Two identical levers turn the pull of an air piston into the closing of two gripper jaws, and this is the one design for both; 10,000 a year. Measured from its 3 mm pivot pin, the lever works in a round 4 mm pocket of the jaw 9 mm ahead, which moves 1.5 mm to either side, and on a 2.5 mm cross pin whose path lies 10 mm to the side and runs from 0.8 mm ahead of the pivot to 2.6 mm behind it. The other lever comes from the opposite side onto the same cross pin, both inside a slot 3.2 mm wide, and the jaw pushes back with up to 60 N while the pin pulls with about 50 N, in grease.

The shape is flat but has a ball end, a stepped fork and a notch, and 10,000 a year justifies metal injection moulding. The 420 stainless is hardened, then ground in the eye and notch and on the ball end.

The body is 2.8 mm thick. The fork is 1.25 mm thick and lies to one side, so that two levers turned face to face lap with 0.3 mm between them.

The cross pin's path lies mostly behind the pivot, so the fork stands at 95° to the ball arm. The pin's distance from the pivot changes from 10.0 to 10.3 mm, and an open notch, 2.54 mm wide, allows for that.

The 1.8 mm neck clears the pocket's mouth as the lever tilts. It carries 60 × 2.8 / 1.51 = 111 MPa, and the fork's prongs, beside the notch, about 50 × 1.33 / 0.40 = 166 MPa.

The part in FreeCAD (millimetres):

```python
"""Lever, finished. Origin: the pivot; the ball end lies on X. A stock above 0 gives the moulded blank, with that much left on the faces that are ground."""

import FreeCAD as App
import Part
from FreeCAD import Vector
from math import asin, cos, sin

LEAD_IN = 0.3  # at mouths and ends that are fitted together
LEVER_THICK, LEVER_BOSS_R, LEVER_HOLE = 2.8, 2.5, 3.03
LEVER_ARM = 9  # pivot to ball end
LEVER_BALL_D, LEVER_NECK, LEVER_NECK_X = 3.97, 1.8, 6.2
LEVER_FILLET, LEVER_NECK_R = 1.5, 3
FORK_LAG = 5  # degrees past square to the ball arm
FORK_LENGTH, FORK_TIP_R = 11.6, 0.5
FORK_THICK, FORK_STEP = 1.25, 6.6  # the two forks lap inside the rod's slot
NOTCH_WIDTH, NOTCH_ROOT = 2.54, 9.6


def fork_plane(z=0):
    """X runs from the lever's pivot along its fork."""
    return App.Placement(Vector(0, 0, z), App.Rotation(Vector(0, 0, 1), -90 - FORK_LAG))


def lever_outline(notch):
    """Boss, ball arm and fork in the flat."""
    neck, flank = LEVER_NECK / 2, asin((LEVER_BOSS_R - LEVER_NECK / 2) / LEVER_NECK_X)
    root_x, root_y = LEVER_BOSS_R * sin(flank), LEVER_BOSS_R * cos(flank)

    def on_fork(x, y):
        return fork_plane().multVec(Vector(x, y, 0))

    # the arm's upper flank leaves the boss here
    root = Vector(root_x, root_y, 0)
    along = (Vector(LEVER_NECK_X, neck, 0) - root).normalize()
    shoulder = root - along * (2 * root.dot(along))

    # the arm's lower flank meets the side of the fork here
    root = Vector(root_x, -root_y, 0)
    along = (Vector(LEVER_NECK_X, -neck, 0) - root).normalize()
    across = on_fork(0, 1)
    corner = root + along * ((LEVER_BOSS_R - root.dot(across)) / along.dot(across))

    heel = on_fork(0, -LEVER_BOSS_R)
    boss = Part.Arc(shoulder, (shoulder + heel).normalize() * LEVER_BOSS_R, heel)
    near_tip = Part.makePolygon([
        heel,
        on_fork(FORK_LENGTH, -LEVER_BOSS_R),
        on_fork(FORK_LENGTH, -notch / 2),
        on_fork(NOTCH_ROOT, -notch / 2),
    ])
    notch_end = Part.Arc(
        on_fork(NOTCH_ROOT, -notch / 2),
        on_fork(NOTCH_ROOT - notch / 2, 0),
        on_fork(NOTCH_ROOT, notch / 2),
    )
    far_tip_and_arm = Part.makePolygon([
        on_fork(NOTCH_ROOT, notch / 2),
        on_fork(FORK_LENGTH, notch / 2),
        on_fork(FORK_LENGTH, LEVER_BOSS_R),
        corner,
        Vector(LEVER_NECK_X, -neck, 0),
        Vector(LEVER_ARM, -neck, 0),
        Vector(LEVER_ARM, neck, 0),
        Vector(LEVER_NECK_X, neck, 0),
        shoulder,
    ])
    edges = [boss.toShape()] + near_tip.Edges + [notch_end.toShape()] + far_tip_and_arm.Edges
    return Part.Face(Part.Wire(edges))


def uprights(shape, key):
    """The edges that run through the thickness, sorted by their centres."""
    edges = [e for e in shape.Edges if abs(e.Vertexes[0].Z - e.Vertexes[-1].Z) > LEVER_THICK / 2]
    return sorted(edges, key=lambda e: key(e.CenterOfMass))


stock = 0

outline = lever_outline(NOTCH_WIDTH - 2 * stock)
outline.translate(Vector(0, 0, -LEVER_THICK / 2))
lever = outline.extrude(Vector(0, 0, LEVER_THICK))

crotch = Vector(LEVER_BOSS_R, -LEVER_BOSS_R, 0)
lever = lever.makeFillet(LEVER_FILLET, uprights(lever, lambda p: p.distanceToPoint(crotch))[:1])
neck_start = Vector(LEVER_NECK_X, 0, 0)
lever = lever.makeFillet(LEVER_NECK_R, uprights(lever, lambda p: p.distanceToPoint(neck_start))[:2])
fork_dir = fork_plane().multVec(Vector(1, 0, 0))
lever = lever.makeFillet(FORK_TIP_R, uprights(lever, lambda p: p.dot(fork_dir))[-4:])

ball = Part.makeSphere(LEVER_BALL_D / 2 + stock, Vector(LEVER_ARM, 0, 0))
slab = Part.makeBox(
    4 * FORK_LENGTH, 4 * FORK_LENGTH, LEVER_THICK,
    Vector(-2 * FORK_LENGTH, -2 * FORK_LENGTH, -LEVER_THICK / 2),
)
lever = lever.fuse(ball).common(slab).removeSplitter()

step = Part.makeBox(FORK_LENGTH, FORK_LENGTH, LEVER_THICK, Vector(FORK_STEP, -FORK_LENGTH / 2, 0))
lever = lever.cut(step.transformed(fork_plane(FORK_THICK - LEVER_THICK / 2).toMatrix()))

hole_r = LEVER_HOLE / 2 - stock
lever = lever.cut(Part.makeCylinder(hole_r, 2 * LEVER_THICK, Vector(0, 0, -LEVER_THICK)))
mouths = [
    e for e in lever.Edges
    if isinstance(e.Curve, Part.Circle)
    and abs(e.Curve.Radius - hole_r) < 1e-6
    and e.Curve.Center.distanceToPoint(Vector(0, 0, e.Curve.Center.z)) < 1e-6
]
lever = lever.makeChamfer(LEAD_IN + stock, mouths)

result = lever
Part.show(result)
```
